- Closes the front of a dry can and joins the motor's guide rods to the outer frame. Datum: can's end face and axis, y up.
- Can: 70 mm outside, bore 66; mouth 67.5 for 6.2 mm, then a 2 mm taper. Three radial M3 holes, 4 mm in, at 90, 210 and 330 degrees. O-ring 62 x 2.
- A 12 mm rod slides through on the axis, with a 12 x 20 x 5 seal behind a 4 mm wiper. Their cover has three M3 holes on a 28 mm circle.
- Outside: M3 tie rods at (0, 31) and (±24, -23), pulling 140 N together; M8 cable gland, 10 mm thread, at (10, -24).
- Inside, 14 mm from the datum: two M4 studs, 10 mm long, at (±26, 0), pulling 190 N together; a 3 mm peg, 4 mm long, at (23.7, -14.9).
- Chlorinated water, 5 m deep. 20 a year.

The cap must seal, guide a sliding rod and pass thrust from inside to outside. PET does all three without a separate bush, and the round form is turned from semi-crystalline bar, then drilled in a jig. Acetal would slide as well, but chlorinated water attacks it: in time it chalks and cracks, at the threads and the seals' seats too. PET takes up little water and withstands pool chlorine.

The lower tie rods lie 33.2 mm from the axis, over the can's wall, so the flange grows to 80 mm. It is 11 mm thick and their holes are 9 mm deep, so they stay blind. The most loaded rod takes 60 N; over 6 mm of thread that is 60 / (π x 3 x 6) = 1 MPa of shear.

The O-ring groove sits inboard of the radial screws. Its 62.9 mm floor leaves 1.55 mm in the 66 mm bore, a squeeze of 22%. A 67.35 mm step fills the wider mouth.

The rod runs in a 12.1 mm bore, 15 mm long. Seal and wiper share one 20 mm pocket, 10 mm deep, open to the wet side so that both can be changed from there.

The model, in build123d:

```python
"""Front cap, turned from PET bar, which withstands chlorinated water."""

import math
from build123d import *

LOW = (Align.CENTER, Align.CENTER, Align.MIN)
TOP_Z = 31
LOWER_Y = 24
LOWER_Z = -23
RODS = [(0, TOP_Z), (-LOWER_Y, LOWER_Z), (LOWER_Y, LOWER_Z)]
LEAD_Y = 10
LEAD_Z = -24
CAP_D = 80
CAP_T = 11
PLUG_L, PLUG_D, STEP_L, STEP_D = 14, 65.85, 6, 67.35  # a cap's plug, and its step that fills the mouth
CAN_SCREW_IN, CAN_SCREW_ANGLES = 4, (90, 210, 330)  # the screws lie outside the seal
GROOVE_IN = 8.5
GROOVE_W = 2.8
GROOVE_D = 62.9
PUSH_GUIDE = 12.1
SEAL_D = 20
SEAL_GROOVE = 6
WIPER_H = 4
SEAL_DEPTH = SEAL_GROOVE + WIPER_H
COVER_PCD = 28
CAP_TAPPED, CAN_TAPPED = 8, 10  # depths of the M3 threads
PENETRATOR_D = 8
PENETRATOR_L = 10
LEAD_HOLE = 6.8
CAP_CHAMFER, LEAD_IN = 1.5, 0.6
GUIDE_Y = 26
GUIDE_STUD = 10
CARRIER_ARM = 12.4
MICRO_T = 6.4  # thickness of the limit switches, on the rail whose peg enters the cap
SWITCH_Y = 18
CAM_GAP = 8.7
RAIL_W = 5
RAIL_PEG = 3
RAIL_PEG_L = 4
SWITCH_Z = -CARRIER_ARM / 2 - CAM_GAP
RAIL_AT = (SWITCH_Y + (MICRO_T + RAIL_W) / 2, SWITCH_Z)


def polar(radius, angles):
    return [(radius * math.cos(math.radians(a)), radius * math.sin(math.radians(a))) for a in angles]


def radial(angle, radius):
    """z points outward from the piece's z axis."""
    return Rot(0, 0, angle) * Pos(radius, 0, 0) * Rot(0, 90, 0)


def turned(*profile):
    """The half section of a round piece, from corners (radius, z)."""
    with BuildSketch(Plane.XZ, mode=Mode.PRIVATE) as half:
        Polygon(*profile, align=None)
    return half.sketch


COVER_SCREWS = polar(COVER_PCD / 2, (90, 210, 330))
GUIDES = [(-GUIDE_Y, 0), (GUIDE_Y, 0)]
PLUG_SCREWS = [Pos(0, 0, -CAN_SCREW_IN) * radial(a, STEP_D / 2) for a in CAN_SCREW_ANGLES]


def plug_profile():
    """The part of a cap that enters the can, from its shoulder at z = 0 toward -z, with its step, the O-ring's groove and a lead-in."""
    r, floor = PLUG_D / 2, GROOVE_D / 2
    return [(STEP_D / 2, 0), (STEP_D / 2, (STEP_D - PLUG_D) / 2 - STEP_L), (r, -STEP_L), (r, -GROOVE_IN), (floor, -GROOVE_IN), (floor, -GROOVE_IN - GROOVE_W), (r, -GROOVE_IN - GROOVE_W), (r, 1 - PLUG_L), (r - LEAD_IN, -PLUG_L)]


r, seal, bore = CAP_D / 2, SEAL_D / 2, PUSH_GUIDE / 2
with BuildPart() as cap:
    revolve(turned((seal + LEAD_IN, CAP_T), (r - CAP_CHAMFER, CAP_T), (r, CAP_T - CAP_CHAMFER), (r, 1), (r - 1, 0), *plug_profile(), (bore + 0.5, -PLUG_L), (bore, 0.5 - PLUG_L),
                   (bore, CAP_T - SEAL_DEPTH), (seal, CAP_T - SEAL_DEPTH), (seal, CAP_T - 1)), Axis.Z)
    with Locations(*[(x, y, CAP_T) for x, y in RODS + COVER_SCREWS]):
        Hole(1.5, CAP_TAPPED + 1)
    with Locations((LEAD_Y, LEAD_Z, CAP_T)):
        Hole(PENETRATOR_D / 2, PENETRATOR_L + 2)
        Hole(LEAD_HOLE / 2)
    with Locations(*[(x, y, -PLUG_L) for x, y in GUIDES]):
        Cylinder(2, GUIDE_STUD + 2.5, align=LOW, mode=Mode.SUBTRACT)
    with Locations((*RAIL_AT, -PLUG_L)):
        Cylinder(RAIL_PEG / 2 + 0.1, RAIL_PEG_L + 0.5, align=LOW, mode=Mode.SUBTRACT)
    with Locations(*PLUG_SCREWS):
        Hole(1.5, CAN_TAPPED + 1)

result = cap.part
```
